The core of a six-pole magnet rotor is built up from identical plates; design the plate.

- The core is 80 mm long, on a 40.05 mm shaft seat with a 12 mm wide key whose top is 23 mm from the axis. The plates must slide on.
- Six magnet arcs per row are glued on outside: inner radius 42.05, each 54° wide and evenly spaced, with one gap facing the key.
- The poles must keep a fixed angle to the key, since sensors elsewhere on the shaft are set by it.
- The core carries the magnets' steady flux from pole to pole.
- Peak torque 35 Nm, reversing; 2,000 rpm.
- 3,000 rotors a year.

The flux in the core is steady, so it needs neither thin sheet nor electrical grade. I stamp 2 mm DC01 in a progressive die, 40 plates to a core, or 120,000 a year. The die gives the keyway and locating ribs without a further operation, where a solid core would need milling.

The rim is 84 mm in diameter. Six ribs, 4.2 wide and 2 high, stand in the 4.4 mm gaps between the magnets and fix the poles to the keyway. The bore is 40.12 mm, which leaves 0.07 for sliding on and for a retaining compound.

The keyway is 12.06 wide and reaches 23.3 mm from the axis. At 35 Nm the key presses on the plates with less than 10 MPa, which is low.

Six 8 mm holes at radius 31.5 lie under the magnets' centres, where the core carries the least flux round the shaft.

The model, in build123d:

```python
"""Rotor lamination."""

import math
from build123d import *

POLES = 6
MAGNET_ROWS = 2
MAGNET_L = 40
CORE_R = 42
CORE_SHEET_T = 2
CORE_L = MAGNET_ROWS * MAGNET_L
CORE_HOLE_R, CORE_HOLE_D = 31.5, 8
CORE_RIB_W, CORE_RIB_H, CORE_RIB_BLEND = 4.2, 2, 1    # between the magnets: they tie the poles to the keyway
ROTOR_KEY, ROTOR_KEYWAY = (12, 8, CORE_L), (5, 3.3)       # DIN 6885, depths in shaft and hub
CORE_SEAT_D = 40


def polar(radius, angle):
    return radius * math.cos(math.radians(angle)), radius * math.sin(math.radians(angle))


def circle_of(radius, count, start=0):
    return [polar(radius, start + 360 * k / count) for k in range(count)]


def rounded(points):
    """A closed outline through (x, y, corner radius) points."""
    face = Face(Wire.make_polygon([(x, y, 0) for x, y, _ in points]))
    for radius in {r for *_, r in points if r}:
        spots = [Vector(x, y, 0) for x, y, r in points if r == radius]
        face = face.fillet_2d(radius, [v for v in face.vertices() if any((Vector(v) - p).length < 1e-6 for p in spots)])
    return face if face.normal_at().Z > 0 else -face


CORE_BORE_R = CORE_SEAT_D / 2 + 0.06
CORE_HOLES = circle_of(CORE_HOLE_R, POLES)
CORE_KEYWAY = [(x, y, r) for x, y, r in ((-ROTOR_KEY[0] / 2 - 0.03, 16, 0), (ROTOR_KEY[0] / 2 + 0.03, 16, 0),
                                          (ROTOR_KEY[0] / 2 + 0.03, CORE_SEAT_D / 2 + ROTOR_KEYWAY[1], 0.4), (-ROTOR_KEY[0] / 2 - 0.03, CORE_SEAT_D / 2 + ROTOR_KEYWAY[1], 0.4))]

with BuildPart() as sheet:
    with BuildSketch():
        Circle(CORE_R)
        with PolarLocations(CORE_R, POLES, 180 / POLES):
            RectangleRounded(2 * CORE_RIB_H, CORE_RIB_W, CORE_RIB_BLEND)
        Circle(CORE_BORE_R, mode=Mode.SUBTRACT)
        add(rounded(CORE_KEYWAY), mode=Mode.SUBTRACT)
        with Locations(*CORE_HOLES):
            Circle(CORE_HOLE_D / 2, mode=Mode.SUBTRACT)
    extrude(amount=CORE_SHEET_T)

result = sheet.part
```
